Job: a block that carries an electronic drive unit on the side of a small vacuum pump.

Origin is the block's centre on the pump's flat; x runs across the pump, y toward the inlet, z outward. The flat is 52.8 mm wide, with four M4 threads, 8 mm deep, at x ±21, y ±14.5. The pump's base ends at y -23, and its housing overhangs the flat from y +20.

The drive unit seats at z 17.5 and needs M4 threads at (39, -13.5) and (-39, 13.5). Its plug passes through to a feedthrough centred at y +6. That has a round-ended plate, 34 x 22 mm, with pins rising to z 10.

The 4.1 kg pump may also be laid on this face. It stands in room air at 5 to 35 °C. Annual need: 1,500.

The drive's threads lie wider than the flat, so the block must flare. Its section is constant along y: 52 mm at the pump, sloping out to 90 mm, with a 7 mm straight edge. That suits a 6063-T6 profile sawn to 40 mm, with only the openings machined.

The block fills the length up to the overhanging housing, so its sawn length has to stay on the minus side.

A round-ended window, 35 x 23 mm, clears the feedthrough by 0.5 mm all round and can be milled with an ordinary cutter. Four counterbores, 8 mm deep, sink the M4 heads below the drive's face and leave 9.5 mm to clamp. The drive's two M4 holes are tapped right through; the slope still leaves about 10 mm of thread at their centres.

CAD program (FreeCAD, mm):

```python
"""Drive adapter."""

import FreeCAD as App
import Part
from FreeCAD import Vector

M4 = 4
M4_CLEAR = 4.5
M4_CBORE = 8
FLANGE_D = 114
FLAT_R = 39.5
ADAPTER_Z = 23
ADAPTER_W = 90
ADAPTER_L = 40
ADAPTER_SEAT = 52
ADAPTER_EDGE = 7
ADAPTER_T = FLANGE_D / 2 - FLAT_R
DRIVE_HOLES = [(39, -13.5), (-39, 13.5)]
ADAPTER_HOLES, ADAPTER_GRIP = [(x, y) for x in (-21, 21) for y in (-14.5, 14.5)], 9.5
HEADER_Z = 29
HEADER_L = 34
HEADER_W = 22
WINDOW_L, WINDOW_W = HEADER_L + 1, HEADER_W + 1


def adapter_outline():
    half = [(ADAPTER_SEAT / 2, 0), (ADAPTER_W / 2, ADAPTER_T - ADAPTER_EDGE), (ADAPTER_W / 2, ADAPTER_T)]
    return half + [(-x, z) for x, z in half[::-1]]


def slot(length, width, height, y):
    r = width / 2
    x = length / 2 - r
    edges = [
        Part.LineSegment(Vector(-x, y - r, 0), Vector(x, y - r, 0)).toShape(),
        Part.Arc(Vector(x, y - r, 0), Vector(x + r, y, 0), Vector(x, y + r, 0)).toShape(),
        Part.LineSegment(Vector(x, y + r, 0), Vector(-x, y + r, 0)).toShape(),
        Part.Arc(Vector(-x, y + r, 0), Vector(-x - r, y, 0), Vector(-x, y - r, 0)).toShape(),
    ]
    return Part.Face(Part.Wire(edges)).extrude(Vector(0, 0, height))


points = [Vector(x, -ADAPTER_L / 2, z) for x, z in adapter_outline()]
profile = Part.Face(Part.makePolygon(points + points[:1]))
adapter = profile.extrude(Vector(0, ADAPTER_L, 0))

adapter = adapter.cut(slot(WINDOW_L, WINDOW_W, ADAPTER_T, HEADER_Z - ADAPTER_Z))
for x, y in ADAPTER_HOLES:
    adapter = adapter.cut(Part.makeCylinder(M4_CLEAR / 2, ADAPTER_T + 2, Vector(x, y, -1)))
    adapter = adapter.cut(Part.makeCylinder(M4_CBORE / 2, ADAPTER_T - ADAPTER_GRIP + 1, Vector(x, y, ADAPTER_GRIP)))
for x, y in DRIVE_HOLES:
    adapter = adapter.cut(Part.makeCylinder(M4 / 2, ADAPTER_T + 2, Vector(x, y, -1)))

result = adapter.removeSplitter()
Part.show(result)
```
